A conveyor belt, 500 mm wide and 2 mm thick, can drift sideways as it climbs to its drive drum. Put a guide at each edge just before the drum to steer it back. The same piece should fit left and right: 300 a year.

The datum is the corner where the frame plate's inner face meets the uphill face of a cross member, at the level of the belt's carrying face. The belt's edge normally runs 10 mm in from the plate and should have about 2 mm of play. The plate's top edge is 2.2 mm below datum, and the member's face extends from 4 to 44 mm below. One M6 screw comes through the plate, 13 mm uphill and 29 mm down. The drum begins 70 mm uphill.

The belt rubs at 0.4 m/s, dry and in paper dust. Pulled with 800 N and running 1° off line, it pushes sideways with 800 × sin 1° = 14 N.

Acetal slides dry against the belt's edge, and a plain block can be sawn from flat bar and finished with a little milling.

The block is 8 mm thick, which fills the 10 mm beside the belt down to 2 mm of play. It stands 5 mm above the carrying face, so the belt's edge can't easily climb over. The frame plate backs it to just below the belt, so the 14 N hardly bends it.

From the carrying face it reaches 40 mm down, 45 mm in all. This takes in the screw 27 mm below the belt's underside, where a nut and washer on the inner face have room under the belt. A single 6.6 mm hole is enough: the block's end butts on the cross member, which keeps it from turning. It runs 40 mm along the belt and ends 30 mm before the drum.

All four upright edges have 2 mm chamfers. The belt therefore meets a lead-in whichever face is turned to it, and one piece serves both sides.

The model, in build123d:

```python
"""Belt guide. Steers the belt's edge onto the drum; it butts on the cross member, which keeps it from turning.

The origin is at the top of the end that butts, in the middle of the thickness: 5 mm above the brief's datum and 4 mm in from the plate.
x points downhill, and z stands square above the belt. MEMBER_S and the screw's 505 count uphill from a point 492 mm downhill of the datum.
"""

from build123d import *

CLEAR = {3: 3.4, 4: 4.5, 5: 5.5, 6: 6.6, 8: 9}
SHEET = 1.5  # only the default depth of drill, which this part doesn't use
MEMBER_S = (60, 484)
MEMBER_W = 16
GUIDE_SCREW = (505, -29)
GUIDE_L, GUIDE_H, GUIDE_T, GUIDE_TOP, GUIDE_LEAD = 40, 45, 8, 5, 2
GUIDE_S = MEMBER_S[1] + MEMBER_W / 2


def section_at(y):
    """A plane along the belt at the given y, with x and z as its axes; it faces -y."""
    return Plane.XZ.offset(-y)


def drill(face, points, d, depth=SHEET):
    """Holes from a plane along its normal, or against it if the depth is negative."""
    with BuildSketch(face) as holes:
        with Locations(*points):
            Circle(d / 2)
    extrude(holes.sketch, depth, dir=face.z_dir, mode=Mode.SUBTRACT)


with BuildPart() as guide:
    Box(GUIDE_L, GUIDE_T, GUIDE_H, align=(Align.MAX, Align.CENTER, Align.MAX))
    chamfer(guide.edges().filter_by(Axis.Z), GUIDE_LEAD)
    drill(section_at(GUIDE_T / 2), [(GUIDE_S - GUIDE_SCREW[0], GUIDE_SCREW[1] - GUIDE_TOP)], CLEAR[6], GUIDE_T)

result = guide.part
```
